- Seals the lid of a control box in a spraying robot against dust and splashes.
- Box rim: 240 x 150 mm outside, made of 2 mm sheet standing on edge.
- Lid: a pan with 240.4 x 150.4 mm inside. Its flat inner face stops 4 mm above the rim, and this gap may vary by a few tenths. The bends between this face and the lid's walls have an inside radius of 2 mm.
- The seal stays in the lid when the box is opened, and has to survive repeated opening.
- Nothing may reach the circuit board, which lies well below the rim.
- Temperature 0 to 40 °C.
- Quantity: 30 a year.

Only light hand pressure closes this lid, and the gap varies, so the seal must be soft: foam rather than solid rubber. It is a soft closed-cell EPDM foam, because open cells would soak up water and let it through. A 6 mm sheet squeezed into the 4 mm gap gives up a third of its thickness. Over the rim's outer edge the lid's bend narrows the gap to 2.9 mm, and there the foam gives up about half, which it can bear. A few tenths of error then hardly matter.

The outside is 240 x 150 mm, which drops into the lid with 0.2 mm a side and so locates itself for gluing. The frame is 10 mm wide although the rim is only 2 mm thick. The extra width gives the glue a surface to hold and keeps the strip from rolling over when the edge sinks in. Corners are rounded to 4 mm outside and 2 inside.

A laser cuts it in one piece without a die, so there is no joint to leak. The foam must hold no chloroprene or PVC, which give off hydrogen chloride under the laser.

The model, in build123d:

```python
"""Lid gasket."""

from build123d import *

BOX = (240, 150, 78)
ADD, CUT = Mode.ADD, Mode.SUBTRACT


def pad(plane, length, width, depth, r=0, spots=((0, 0),), mode=ADD):
    """Rectangles with corner radius r, or slots if r is half their width, extruded from a plane."""
    with BuildSketch(plane) as sketch:
        with Locations(*spots):
            SlotOverall(length, width) if 2 * r == width else RectangleRounded(length, width, r) if r else Rectangle(length, width)
    extrude(sketch.sketch, amount=depth, dir=plane.z_dir, mode=mode)


LID_FOAM = 6

with BuildPart() as part:
    pad(Plane.XY, *BOX[:2], LID_FOAM, 4)
    pad(Plane.XY, BOX[0] - 20, BOX[1] - 20, LID_FOAM, 2, mode=CUT)

result = part.part
```
